- Keeps dust from falling back out of a robot vacuum's bin when the fan stops or the bin is carried to the waste.
- Where: on the inside of the bin's front wall, which is flat ABS and nearly upright.
- Opening to close: 68 mm wide and 11 mm high, corners rounded by 3 mm. Its lower edge is 4 mm above the bin's floor.
- Air and crumbs come in through it; the fan can pull 8,000 Pa.
- It must open by itself to about 70° and fall shut by itself, thousands of times.
- Fine dust, hair, and now and then a rinse under the tap.
- One a robot, 100,000 a year.

A rigid flap would need a pin, and hair would wind round it. A sheet of rubber bonded along its top edge is flap, hinge and seal in one. EPDM stays supple and doesn't mind water.

The sheet is 74 × 20 × 0.5 mm, with 2 mm corner radii. It overlaps the opening by 3 mm at each side and 2.5 mm below, which still clears the bin's floor. Its top 5 mm are bonded to the wall, and the bend starts 1.5 mm above the opening.

Opening it is no trouble: the moving part weighs about 0.7 g, while full suction on the closed opening would push with 8,000 Pa × 7.5 cm² = 6 N. At 0.5 mm it bends easily and still hangs flat.

It has no shape beyond its outline, so it is cut from sheet on a steel-rule die.

The part in FreeCAD (millimetres):

```python
"""Bin flap."""

import FreeCAD as App
import Part
from FreeCAD import Vector

OUTLET_HALF = 34


def centred(width, height, thickness, radius):
    box = Part.makeBox(width, height, thickness, Vector(-width / 2, -height / 2, 0))
    corners = [e for e in box.Edges if e.BoundBox.ZLength > thickness / 2]
    return box.makeFillet(radius, corners)


FLAP = (2 * OUTLET_HALF + 6, 20, 0.5)

result = centred(*FLAP, 2)
Part.show(result)
```
